Design the piston for a 75 mm cylinder with a 35 mm rod, used on a tree grapple; 80 a year.

The rod ends in a shoulder, 33 mm across, and a 24.95 mm seat with its own O-ring. Then follows an M24 × 2 stud for a lock nut 36 mm across flats and 28 mm high, tightened to 250 N m with a socket spanner. Measure from the piston's free end face, which stops on a fixed ring 46 to 62 mm across. The rod's shoulder lies at 36 mm. Behind the stop, 18 mm is free for the nut and the stud's end. In the stop position a 5 mm oil hole in the cylinder wall lies 10 mm from that face, and oil must get in there.

The seal needs a groove 4.2 mm wide with a 64 mm root; the guide strip needs 9.7 mm and 72 mm. Pressure reaches 210 bar from either side.

The rod's shoulder is narrow. At 210 bar the piston presses on it with 82 kN over 324 mm², about 250 MPa before the nut's clamping force is added. I use C45, and the first pistons must be checked for bedding-in and loss of nut torque.

The piston is turned in one piece, 74.6 mm across, so the guide strip and not the steel touches the bore. The strip's groove starts at 13 mm and the seal's at 27 mm, which keeps the seal away from the oil hole.

The nut sits in a pocket 52 mm wide and 13 mm deep. That leaves only 15 mm of it outside, within the free space behind the stop, and the pocket still takes the socket spanner. Over the first 10.5 mm the outside is 4 mm smaller in diameter, so oil from the hole gets round the piston and can start it from its stop.

The part in CadQuery (millimetres):

```python
"""Piston."""

import cadquery as cq

EDGE = 0.5  # lead-in chamfer
BORE = 75
PISTON_L = 36
PISTON_SEAT = 25
PISTON_POCKET = 13
NUT_POCKET = 52
WEAR_RING, PISTON_SEAL = (13, 9.7, 72), (27, 4.2, 64)  # start, width and root of each groove (ISO 10766, ISO 7425)


def section(profile):
    """Half the section of a round piece, through (radius, z)."""
    return cq.Workplane("XZ").polyline(profile).close()


def groove(r, d, start, end):
    """A square groove of diameter d in a face of radius r."""
    return [(r, start), (d / 2, start), (d / 2, end), (r, end)]


def piston_profile():
    r, seat = (BORE - 0.4) / 2, PISTON_SEAT / 2
    grooves = [p for z, w, root in (WEAR_RING, PISTON_SEAL) for p in groove(r, root, z, z + w)]
    land = WEAR_RING[0] - 2.5  # up to here it is relieved, so that oil gets in when it is home
    return [(NUT_POCKET / 2, 0), (r - 2, 0), (r - 2, land), (r, land), *grooves, (r, PISTON_L - 1), (r - 1, PISTON_L),
            (seat + EDGE, PISTON_L), (seat, PISTON_L - 1.5), (seat, PISTON_POCKET), (NUT_POCKET / 2, PISTON_POCKET)]


piston = section(piston_profile()).revolve(360, (0, 0, 0), (0, 1, 0))

result = piston
```
